Fifty capped sample tubes are carried to a mixer, shaken together and carried away again. This is the rack that holds them.

- Tubes: 16.9 mm diameter, 120 mm long, the lowest 22 mm conical. Caps are 22 mm across and 11 mm high.
- The rack stands on a flat foam pad, 299 x 177 mm. The tube tips rest on the pad and are pressed 4 mm into it while running.
- The pad circles 1.8 mm off centre at up to 2,500 rpm while the caps are held still above, so each tube tilts by about one degree in every direction.
- A tube should go in and out with one hand, yet stay put when the rack is lifted.
- Washed in mild soap; splashed with samples.
- 1,000 a year.

The tubes must tilt and still be gripped, which a rigid rack can't do without rattling. A block of foam does both. Its holes are 16.5 mm, 0.4 mm smaller than the tubes, so the foam itself holds them.

The caps set the spacing. At 23 mm along the rack they pass each other with 1 mm to spare; across it the pitch is 25 mm. The webs between holes are then 6.5 mm or more. Ten by five holes with a border of about 8 mm make a block of 240 x 132 mm, which fits the pad with room on all sides.

It is 45 mm high. With the tips pressed in, the cones end 18 mm up, so 27 mm of straight tube is gripped and the caps stay well above. The block is cut from a strip with a band knife, and the holes are routed right through, so they rinse clean and the tips reach the pad.

The part in FreeCAD (millimetres):

```python
"""Rack."""

import FreeCAD as App
import Part
from FreeCAD import Vector

RACK_L, RACK_W, RACK_H = 240, 132, 45  # it is set by hand in the middle of the pad
RACK_HOLE, RACK_PITCH, RACK_GRID = 16.5, (23, 25), (10, 5)
RACK_HOLES = [
    ((i - (RACK_GRID[0] - 1) / 2) * RACK_PITCH[0], (j - (RACK_GRID[1] - 1) / 2) * RACK_PITCH[1])
    for i in range(RACK_GRID[0])
    for j in range(RACK_GRID[1])
]

rack = Part.makeBox(RACK_L, RACK_W, RACK_H, Vector(-RACK_L / 2, -RACK_W / 2, 0))
holes = [Part.makeCylinder(RACK_HOLE / 2, RACK_H + 2, Vector(x, y, -1)) for x, y in RACK_HOLES]
rack = rack.cut(Part.makeCompound(holes))

result = rack
Part.show(result)
```
